- A floating skirt hangs on eight upright steel pins and slides up and down on them. This part lines each hole in the skirt's flange.
- Datum: the flange's top face. The flange is 3.04 mm thick, with a 24.2 mm hole.
- Pin: 16 mm. The skirt needs 1.5 mm of side play round it.
- At rest the part stands on the pin's hexagon, 25.4 mm across flats, whose top lies 7.04 mm below the datum.
- A washer on the pin, 85 mm above the datum, must stop the skirt after a rise of 35 mm.
- A spring of 29 mm inside diameter stands on the flange and needs guiding.
- Worst side load: the robot's whole push, 1,770 N, on one pin.
- Wet, gritty, no grease. Must go in from below by hand, without loose parts.
- 2,400 a year, with no money for a mould.

Without grease, steel on steel would gall, so the bush is acetal. It is turned on the bar and then slotted, which needs no mould.

A 36 × 4 mm collar under the flange fills the height down to the hexagon and carries the skirt. Above the flange, a 24 mm sleeve guides the spring. It ends 50 mm up, so it meets the washer after 85 − 50 = 35 mm of rise. The 19 mm bore gives the side play.

To hold it in, a barb 25 mm across sits just above the flange. Two cross slots, 4.76 mm wide and 22 deep from the collar's end, split that end into four fingers. Each bends inward 0.4 mm as the barb passes the hole, a strain of 1 to 2 %, and a ramp leads it in.

The groove between collar and barb is 3.4 mm wide, because stainless sheet of this thickness may run about 0.2 mm over, to 3.24 mm. A groove of 3.15 mm would be 0.09 mm short on such a sheet; the barb would stay in the hole and not catch. At 3.4 mm it has 0.16 mm to spare there. On sheet of nominal thickness the play is 0.36 mm, which adds 1 % to the skirt's rise.

The full 1,770 N on the flange's edge, with a slot's width taken off, presses at about 30 MPa, which acetal bears.

The part in CadQuery (millimetres):

```python
"""Pin bush. Snaps up into the flange with four fingers, and slides on a drive pin; its collar carries the skirt on the pin's hexagon, and its sleeve guides the spring and ends the rise. Drawn from the flange's top."""

import cadquery as cq

FLANGE_T = 3.04
PIN_HOLE = 19
FLOAT = 35
BUSH_D = 24
BUSH_COLLAR = (36, 4)
BUSH_GROOVE = 3.4  # lets the barb catch on sheet that runs 0.2 over
BUSH_BARB = 0.5
BUSH_RAMP = 3
BUSH_SLOT_W, BUSH_SLOT_DEPTH = 4.76, 22  # two cross slots from the collar's end
SPRING_L = 85


def half_section(*points):
    """The (radius, height) outline of a turned piece, to be revolved about Z."""
    return cq.Workplane("XZ").polyline(points).close()


bore, r, collar = PIN_HOLE / 2, BUSH_D / 2, BUSH_COLLAR[0] / 2
foot, barb, top = -FLANGE_T - BUSH_COLLAR[1], BUSH_GROOVE - FLANGE_T, SPRING_L - FLOAT
bush = half_section((bore, foot), (collar - 0.5, foot), (collar, foot + 0.5), (collar, -FLANGE_T), (r, -FLANGE_T), (r, barb), (r + BUSH_BARB, barb), (r + BUSH_BARB, barb + 0.5),
                    (r, barb + BUSH_RAMP), (r, top - 0.5), (r - 0.5, top), (bore, top)).revolve(360, (0, 0, 0), (0, 1, 0))
slot = cq.Workplane("XY", origin=(0, 0, foot)).rect(2 * BUSH_COLLAR[0], BUSH_SLOT_W).extrude(BUSH_SLOT_DEPTH)
for angle in (0, 90):
    bush = bush.cut(slot.rotate((0, 0, 0), (0, 0, 1), angle))

result = bush
```
